Four posts in a luggage robot's frame hold the deck plate 112 mm above the floor pan, each with one M5 screw from below, 11 mm into the post, and one from above, 8 mm in, on the same vertical line. Each must also hold a level M4 screw, 55 mm above the pan and 8 mm deep, whose part bears on the post 5 mm from that line: at two places a side cover that may be kicked, at the other two the rear wall of a 4 kg battery drawer. Allow 300 N of deck load on any one post, in dry rooms; that makes 200 posts a year.

The side cover and the drawer both need a flat face to bear on, 5 mm from the screw line. Flat bar of 15 × 10 mm in 6061-T6 gives that face as it comes. Only the ends are milled to 112 mm, and the holes drilled and tapped.

Both ends have M5 threads 12 mm deep, enough for the longer screw. The 10 mm thickness leaves 2.5 mm of metal on each side of them. The M4 cross hole goes right through, so either broad face may look outward, and it lies well clear of the end threads. It is 55 mm from one end and 57 mm from the other, so top and bottom must not be swapped.

At the cross hole, the weakest section, 110 mm² remain. The full 300 N gives under 3 MPa there. A kick of the same force on the cross screw bends the post with 300 × 112/4 = 8.4 Nm, or 46 MPa, still far below yield, so the threads and the bearing face set the size. One post serves all four places.

CAD program (FreeCAD, mm):

```python
"""Flat post. A deck post with a tapped cross hole, for a side skirt or the battery drawer."""

import math
import FreeCAD as App
import Part
from FreeCAD import Vector

DECK_Z = 148
SKIRT_SCREW_Z = 84
COVER_T = 3
DECK_T = 4
PLATE_TOP = DECK_Z - COVER_T
PLATE_Z = PLATE_TOP - DECK_T
PAN_Z = 26
PAN_T = 3
FLOOR = PAN_Z + PAN_T
ROOM = PLATE_Z - FLOOR
FLAT_POST_W = 15
FLAT_POST_T = 10
PITCH = {3: 0.5, 4: 0.7, 5: 0.8, 6: 1}


def tan(a):
    return math.tan(math.radians(a))


def tapped(d, depth):
    """A tapped hole down from z = 0: the thread at its major diameter, and the tap drill four pitches further."""
    core, end = (d - PITCH[d]) / 2, depth + 4 * PITCH[d]
    tip = core / tan(59)
    thread = Part.makeCylinder(d / 2, depth, Vector(0, 0, -depth))
    drill = Part.makeCylinder(core, end - depth, Vector(0, 0, -end))
    point = Part.makeCone(0, core, tip, Vector(0, 0, -end - tip))
    return thread.multiFuse([drill, point]).removeSplitter()


POST_THREAD = 12

post = Part.makeBox(FLAT_POST_W, FLAT_POST_T, ROOM, Vector(-FLAT_POST_W / 2, -FLAT_POST_T / 2, 0))
cross_hole = Part.makeCylinder(
    4 / 2, 2 * FLAT_POST_T, Vector(0, -FLAT_POST_T, SKIRT_SCREW_Z - FLOOR), Vector(0, 1, 0)
)
post = post.cut(cross_hole)

hole = tapped(5, POST_THREAD)
post = post.cut(hole.translated(Vector(0, 0, ROOM)))
post = post.cut(hole.rotated(Vector(0, 0, 0), Vector(1, 0, 0), 180))

result = post.removeSplitter()
Part.show(result)
```
